- Outer wall of the cover over a mower's side belt drive. It keeps hands and grass out.
- Datum: upper shaft axis; forward and up are positive.
- Upper pulley with belts: radius 66.7 mm. Lower one: radius 74.2 mm, 207 mm forward and 235 mm down.
- An idler presses on the belts' backs from behind: radius 65.5 mm over its flanges, 72 mm forward and 144 mm down. To suit the belts' length it can be set up to 8 mm back and down from there, or 23 mm forward and up, on a line at 41° to the level. It too ends 20 mm inside the wall's inner face.
- Pulleys and screws end 20 mm inside the wall's inner face.
- A folded rim of 1.9 mm sheet, made to follow this wall's edge, is welded to it and closes the cover all round.
- Two posts with M10 threads in their ends carry the wall: at −34.5 / −85.4 mm and at 290.6 / −281 mm.
- Brushes against stems; a dealer removes it to change belts. 300 a year.

This wall carries no drive load, so thin sheet will do: 1.9 mm DC01, the same as the rim, which makes the weld between them easy. The rim stiffens its edge. The wall stays flat and is only laser cut.

Its outline is a seven-sided shape drawn close round both pulleys and the idler. Straight sides let the rim be folded from strips. Inside the rim, the upper belts have 4 mm at the rear and 7 mm on top, and the lower ones 14 mm below and 22 mm in front. The idler has 7.3 mm to the sloping lower rear side at its normal place. Set right back for short belts, it comes 7.9 mm nearer and runs into the rim by 0.6 mm: a miss. That side must swing about the rear post, its lower corner going 18 mm back and its upper one 6 mm up: (972, 80) and (822, 361) in `CASE_LINE`, with 264 for 272 in `CASE_POSTS_AT`. The idler then keeps 5.6 mm when right back, and the screw holes stay on their posts; the rim follows. The result measures 378 × 401 mm.

Corners are rounded at 3.9 mm, the outside radius of the rim's folds, so wall and rim meet flush.

Two 11 mm holes take the M10 screws, with 1 mm of play for the welded cover. The outer edges are broken after cutting, because hands hold the cover there.

The part in CadQuery (millimetres):

```python
"""Case face. The upper shaft's axis is at y = 895, z = 405; y runs forward, z up, and x outward from the wall's inner face."""

import cadquery as cq

THIN = 1.9  # 14 gauge
SHEET = 3.04  # 11 gauge
PLATE = 4.76  # 3/16 inch
STRONG = 6.35  # 1/4 inch
BEND_R = {THIN: 2, SHEET: 3.2, PLATE: 5.5, STRONG: 8}
CLEAR = {3: 3.4, 4: 4.5, 5: 5.5, 6: 6.6, 8: 9, 10: 11}  # ISO 273, medium
BOSS_D = 25  # tapped M10
CASE_LINE = [(822, 400), (822, 436), (862, 481), (932, 481), (1200, 197), (1200, 150), (1200, 80), (990, 80), (822, 355)]
CASE_POSTS_AT = [(7, 272), (5, 26)]  # from which corner of the rim, and how far along it
CASE_RIM_BOLT_X = 610


def on_rim(corner, far):
    """A place on the belt case's rim, with its z axis outward."""
    a, b = (cq.Vector(CASE_RIM_BOLT_X, *p) for p in CASE_LINE[corner:corner + 2])
    along = (b - a).normalized()
    return cq.Plane(origin=a + along * far, xDir=(1, 0, 0), normal=cq.Vector(1, 0, 0).cross(along))


RIM_PLACES = [on_rim(*at) for at in CASE_POSTS_AT]
CASE_POSTS = [p.toWorldCoords((0, 0, -THIN - BOSS_D / 2)).toTuple()[1:] for p in RIM_PLACES]

face = (
    cq.Workplane("YZ")
    .polyline(CASE_LINE[1:5] + CASE_LINE[6:])
    .close()
    .extrude(THIN)
    .edges("|X")
    .fillet(BEND_R[THIN] + THIN)
)
post_holes = cq.Workplane("YZ").pushPoints(CASE_POSTS).circle(CLEAR[10] / 2).extrude(THIN)

result = face.cut(post_holes)
```
